Staff push and steer a stand of about 350 kg by a rail round its tower, at 1,055 mm above the floor. The tower's walls lie at x 55 and 472 and y −335 and −42 (mm), and its upright corners are rounded to a radius of 21 mm. Four steel bars, 22.2 mm thick and square to the walls, carry the rail and end on its axis at (175, −450), (365, −450), (547, −120) and (300, 4). Behind the tower an arm's moving rod reaches in to y = 46, and fingers need 25 mm there. Someone may lean 300 N on either end. The rail is wiped with disinfectant, and bought plastic plugs shut its ends; 200 a year.

The bars' ends set the path: in front, round the side, and along the back. One tube with three bends follows it without a joint. I use S235, since the bars are welded in, and powder coat the whole.

The tube is 31.75 mm, a good grip, with a 3.2 mm wall. The front end turns back to (40, −335), 8 mm clear of the tower's rounded corner and about 177 mm from its nearest bar. A 300 N lean there gives 300 × 177 / 1,865 = 28 MPa. The 22.5 mm holes for the bars go through the inner wall only. They lie at the neutral height for a downward lean, so they cost little strength.

At the back the tube's outer face is at y = 20, 26 mm from the moving rod. In front a hand has 99 mm behind the rail. The bends have radii of 100, 120 and 80 mm, more than twice the tube's diameter, so the wall doesn't fold.

The model, in build123d:

```python
"""Rail."""

from typing import NamedTuple
from build123d import *

NX = (-1, 0, 0)
PY = (0, 1, 0)
NY = (0, -1, 0)
PZ = (0, 0, 1)


def turned(outside, inside=()):
    """A revolve through (diameter, z) points that rise in z; inside is the bore."""
    back = list(inside)[::-1] or [(0, outside[-1][1]), (0, outside[0][1])]
    with BuildPart() as part:
        with BuildSketch(Plane.XZ) as section:
            Polygon(*dict.fromkeys((d / 2, z) for d, z in [*outside, *back]), align=None)
        revolve(section.sketch, Axis.Z)
    return part.part


def mouth(at, way):
    """The place of something that goes in at a point along a way; its -z points that way."""
    return Plane(at, x_dir=Vector(way).cross(Vector(PZ if abs(way[2]) < 0.9 else PY)), z_dir=-Vector(way)).location


PITCH = {3: 0.5, 4: 0.7, 5: 0.8, 6: 1, 8: 1.25, 10: 1.5, 12: 1.75}
TAP_DRILL = {3: 2.5, 4: 3.3, 5: 4.2, 6: 5, 8: 6.8, 10: 8.5, 12: 10.2}
CLEAR = {3: 3.4, 4: 4.5, 5: 5.5, 6: 6.6, 8: 9, 10: 11, 12: 13.5}
LEAD_IN = 0.5


class Cut(NamedTuple):
    """A machined feature: its mouth, the way into the metal, its diameter and depth, or its outline."""
    kind: str
    at: tuple
    way: tuple
    d: float
    depth: float
    outline: object = None
    pitch: float = None  # of a fine thread


def drilled(points, way, d, depth):
    return [Cut("drill", p, way, d, depth) for p in points]


def pilot_depth(cut):
    """How deep the drill's full diameter goes under a tap or reamer."""
    return cut.depth + (3 * (cut.pitch or PITCH[cut.d]) if cut.kind == "tap" else 0.6)


def pilot_drill(cut):
    if cut.kind == "tap":
        return round(cut.d - cut.pitch, 1) if cut.pitch else TAP_DRILL[cut.d]
    return round(cut.d - (0.2 if cut.d <= 13 else 0.5), 1)


def cutter(cut):
    if cut.outline:
        return Solid.extrude(cut.outline, Vector(cut.way) * (-cut.depth if cut.kind == "face" else cut.depth))
    d, depth, point = cut.d, cut.depth, 0.3
    if cut.kind in ("tap", "ream"):
        core, end = pilot_drill(cut), pilot_depth(cut)
        shape = [(0, -end - point * core), (core, -end), (core, -depth), (d, -depth), (d, 0)]
    elif cut.kind == "countersink":
        shape = [(CLEAR[d], -depth), (CLEAR[d], (CLEAR[d] - 2.24 * d) / 2), (2.24 * d, 0)]
    elif cut.kind == "flare":
        shape = [(d, -depth), (d + 2 * depth, 0)]
    elif cut.kind == "seat":
        shape = [(d, -depth), (d, -LEAD_IN), (d + 2 * LEAD_IN, 0)]
    else:
        shape = [(0, -depth - point * d * (cut.kind == "drill")), (d, -depth), (d, 0)]
    return mouth(cut.at, cut.way) * turned(shape)


def machine(cuts):
    """Takes the features out of the part that is being built."""
    for kind in dict.fromkeys(c.kind for c in cuts):
        add([cutter(c) for c in cuts if c.kind == kind], mode=Mode.SUBTRACT)


UPPER_BOX = (55, 472, -335, -42)
RAIL_Z = 1055
RAIL_D, RAIL_WALL, RAIL_GAP, RAIL_FRONT, RAIL_BACK = 31.75, 3.2, 75, 115, 46  # its centre from the tower's side, front and back, where it stays 25 from the rear rod
RAIL_FIXINGS = [((175, UPPER_BOX[2]), PY), ((365, UPPER_BOX[2]), PY), ((UPPER_BOX[1], -120), NX), ((300, UPPER_BOX[3]), NY)]


def wall_point(fixing, out, z=RAIL_Z):
    (x, y), way = fixing
    return x - way[0] * out, y - way[1] * out, z


RAIL_BOX = (UPPER_BOX[0] - 15, UPPER_BOX[1] + RAIL_GAP, UPPER_BOX[2] - RAIL_FRONT, UPPER_BOX[3] + RAIL_BACK)
RAIL_ENDS, RAIL_BENDS = (-335, 215), (100, 120, 80)  # y of its start and x of its end
RAIL_OUTS = [RAIL_FRONT, RAIL_FRONT, RAIL_GAP, RAIL_BACK]
RAIL_HOLES = [c for f, out in zip(RAIL_FIXINGS, RAIL_OUTS) for c in drilled([wall_point(f, out - RAIL_D / 2)], tuple(-Vector(f[1])), 22.5, RAIL_D / 2)]  # the stubs are welded in

x0, x1, y0, y1 = RAIL_BOX
with BuildPart() as part:
    with BuildLine(Plane.XY.offset(RAIL_Z)) as path:
        Polyline((x0, RAIL_ENDS[0]), (x0, y0), (x1, y0), (x1, y1), (RAIL_ENDS[1], y1))
        for corner, r in zip(((x0, y0), (x1, y0), (x1, y1)), RAIL_BENDS):
            fillet(path.vertices().sort_by_distance((*corner, 0))[0], r)
    with BuildSketch(Plane((x0, RAIL_ENDS[0], RAIL_Z), z_dir=NY)):
        Circle(RAIL_D / 2)
        Circle(RAIL_D / 2 - RAIL_WALL, mode=Mode.SUBTRACT)
    sweep()
    machine(RAIL_HOLES)

result = part.part
```
